The barrel is the cylindrical part of an oil diffusion pump's body, between the wide inlet section and the boiler. Heights are from the inlet face.
- Ends: it meets 193 mm bores at 266 and 414 mm. The inlet section is 197 mm outside there.
- Foreline: a tube of 81 mm outside and 77 mm bore stands square on the barrel's outside at 365 mm. Condensed oil runs back through it.
- Sight glass: a 16 mm tube passes through the wall at 404 mm, 90° counter-clockwise from the foreline as seen from the boiler.
- A jet stack of 189.4 mm diameter slides through, past the joints, whose beads stand up to 1.5 mm high.
- Copper water tube is wound round the outside and cools the wall.
- Vacuum inside, 1 bar outside. The body runs 460 mm without stiffening rings.
- 400 a year.

A plain tube of one thickness is enough here, so it is cut from 2 mm 304 sheet, rolled to 197 mm outside and seam welded, 148 mm long. Taken over the body's full 460 mm, such a cylinder buckles at 0.92 × 193,000 × (2/97.5)^2.5 × 97.5/460 = 2.3 MPa. That is 23 bar against the 1 bar it carries, which leaves ample margin for the openings.

The 193 mm bore leaves the jet stack 1.8 mm a side, enough to pass the weld beads.

Both ports are cut once the barrel is round, because a blank with a 77 mm opening would not roll evenly. The foreline port has the tube's own bore, so no step holds back the returning oil. The sight tube's hole is 16.25 mm, for an easy fit before welding. Its edge lies only 1.9 mm from the boiler end. The weld round that end is about 4 mm wide, so it reaches 2 mm to each side and would melt the hole's edge. This hole is therefore cut after the barrel is welded to the boiler.

The part in build123d (millimetres):

```python
"""Barrel. Its inlet end is on z = 0, 266 mm from the pump's inlet face, and z runs toward the boiler."""

from build123d import *

INLET_T = 19
INLET_SOCKET = 9
BODY_R = 98.5
WALL = 2
BORE_R = BODY_R - WALL
BULGE_NECK = 24
BULGE_CONE = 78
BULGE_RIM = 26
BULGE_H = BULGE_NECK + BULGE_CONE + BULGE_RIM
BULGE_Z = INLET_T - INLET_SOCKET
BARREL_Z = BULGE_Z + 2 * BULGE_H
BOILER_Z = 414
FLOOR_Z = 472
FORE_Z = 365
CONE_R = 40.5
FRONT = 270
NECK_D = 16
NECK_HOLE = 16.25
NECK_WALL = 2
NECK_PORT = NECK_D - 2 * NECK_WALL
NECK_ZS = (FLOOR_Z - NECK_PORT / 2, 404)  # the sight glass's two tubes; only the second passes through the barrel
X = Vector(1, 0, 0)
Z = Vector(0, 0, 1)
ON = (Align.CENTER, Align.CENTER, Align.MIN)


def facing(azimuth, r, z):
    """A plane that faces away from the pump's axis, with y upward."""
    out = X.rotate(Axis.Z, azimuth)
    return Plane(out * r + Z * z, Z.cross(out), out)


def ring(outside, bore, height):
    with BuildPart() as p:
        Cylinder(outside / 2, height, align=ON)
        Hole(bore / 2)
    return p.part


with BuildPart() as p:
    add(ring(2 * BODY_R, 2 * BORE_R, BOILER_Z - BARREL_Z))
    with Locations(facing(180, BODY_R, FORE_Z - BARREL_Z)):
        Hole(CONE_R - WALL, 15)
    with Locations(facing(FRONT, BODY_R, NECK_ZS[1] - BARREL_Z)):
        Hole(NECK_HOLE / 2, 5)

result = p.part
```
